Needed: the link between the roll joint and the wrist of a welding robot. Datum: the root end, z along the axis.

- Root: it slips over a turned hub, 119.9 mm across, that fills z 16 to 40 and has six radial M5 threads at z 29, 60° apart. From z 0 to 16 it must clear a fixed flange of 115 mm while turning.
- Tip: a plug with a 77.94 mm spigot enters from z 428 back to 408. It has six radial M5 threads at z 417, in line with those of the hub. The plug is 92 mm across outside.
- Zero: the fixed housing ends 2 mm short of the root and has a drilled dot on its rim. With the joint at zero, that dot lies midway between two of the hub's threads, and a mark on this piece must face it.
- Two motor cables run along the axis and must not touch a sharp edge.
- Bending at the root: about 100 N m with 8 kg on the tool.
- The outside passes close to a torch hose, so nothing may stick out.
- Spatter and dust; six a year.

Bending hardly matters: 100 N m on the 134/120 root section is about 1 MPa. What counts is low mass, true ends and a smooth outside.

Turned from solid, the piece would start as a 16 kg billet and end near 2.5 kg. So it is sand cast in A356, lying down, round a core that runs right through. The pattern is simple enough for six a year. Walls of about 6 mm are there for the metal to fill the mould, not for strength.

It tapers from 134 to 92 mm, flush with the plug. Only the ends are machined: a 120 socket, 40 deep, and a 78 socket, 22 deep. The root socket's shoulder stops on the hub, and its open end clears the fixed flange by 2.5 mm all round.

Six countersunk M5 screws at each end keep the outside smooth. If their flat heads, 11.2 mm across, lay level with the crown of the round tube, their rims would stand out at the sides by up to 0.2 mm at the root and 0.3 mm at the tip, where the hose can catch. So all twelve countersinks are 12 mm across, which sets the heads 0.4 mm deeper and their rims just under the surface. A drilled dot near the root marks the joint's zero.

The part in FreeCAD (millimetres):

```python
"""Forearm."""

import math

import FreeCAD as App
import Part
from FreeCAD import Vector

CLEAR = {3: 3.4, 4: 4.5, 5: 5.5, 6: 6.6, 8: 9, 10: 11, 12: 13.5, 16: 17.5}  # ISO 273 medium
FORE_CSK_D = 12  # sets the flat heads 0.4 under the crown, so that their rims don't stand out of the round tube
DOT = (2.8, 2)
ADAPTER_Z = 16  # from the root of the forearm
FORE_TUBE_L, FORE_ROOT_D, FORE_TIP_D, FORE_ROOT_BORE, FORE_TIP_BORE, FORE_WALL = 428, 134, 92, 120, 78, 6
FORE_ROOT_SCREW_Z, FORE_TIP_SCREW_Z = 29, FORE_TUBE_L - 11


def bore(d, r0, r1, z, angle):
    """A radial cylinder at height z, from radius r0 to r1."""
    out = Vector(math.cos(math.radians(angle)), math.sin(math.radians(angle)), 0)
    return Part.makeCylinder(d / 2, r1 - r0, out * r0 + Vector(0, 0, z), out)


def countersink(r, z, angle, d):
    """A radial 90 degree cone, d wide at radius r, that runs on 1 mm beyond it."""
    out = Vector(math.cos(math.radians(angle)), math.sin(math.radians(angle)), 0)
    return Part.makeCone(0, d / 2 + 1, d / 2 + 1, out * (r - d / 2) + Vector(0, 0, z), out)


def zero_dot(r, z, angle):
    return bore(DOT[0], r - DOT[1], r + 2, z, angle)


def turned(profile):
    """Revolves (radius, z) points about z."""
    points = [Vector(r, 0, z) for r, z in profile]
    face = Part.Face(Part.makePolygon(points + points[:1]))
    return face.revolve(Vector(0, 0, 0), Vector(0, 0, 1), 360)


FORE_ENDS = ((FORE_ROOT_SCREW_Z, FORE_ROOT_D, FORE_ROOT_BORE), (FORE_TIP_SCREW_Z, FORE_TIP_D, FORE_TIP_BORE))
FORE_OUTSIDE = [(FORE_ROOT_D / 2, 0), (FORE_ROOT_D / 2, 44), (FORE_TIP_D / 2, FORE_TUBE_L - 26), (FORE_TIP_D / 2, FORE_TUBE_L)]
FORE_INSIDE = [(FORE_TIP_BORE / 2, FORE_TUBE_L), (FORE_TIP_BORE / 2, FORE_TUBE_L - 22), (FORE_TIP_BORE / 2 - 2, FORE_TUBE_L - 22), (FORE_TIP_BORE / 2 - 2, FORE_TUBE_L - 28),
               (FORE_TIP_D / 2 - FORE_WALL + 1, FORE_TUBE_L - 45), (FORE_ROOT_D / 2 - FORE_WALL - 1, 62), (FORE_ROOT_BORE / 2 - 2, 48), (FORE_ROOT_BORE / 2 - 2, ADAPTER_Z + 24),
               (FORE_ROOT_BORE / 2, ADAPTER_Z + 24), (FORE_ROOT_BORE / 2, 0)]

part = turned(FORE_OUTSIDE + FORE_INSIDE)
for z, outside, inside in FORE_ENDS:
    for k in range(6):
        angle = 30 + 60 * k
        part = part.cut(bore(CLEAR[5], inside / 2 - 2, outside / 2, z, angle))
        part = part.cut(countersink(outside / 2, z, angle, FORE_CSK_D))
part = part.cut(zero_dot(FORE_ROOT_D / 2, 6, 0))

result = part
Part.show(result)
```
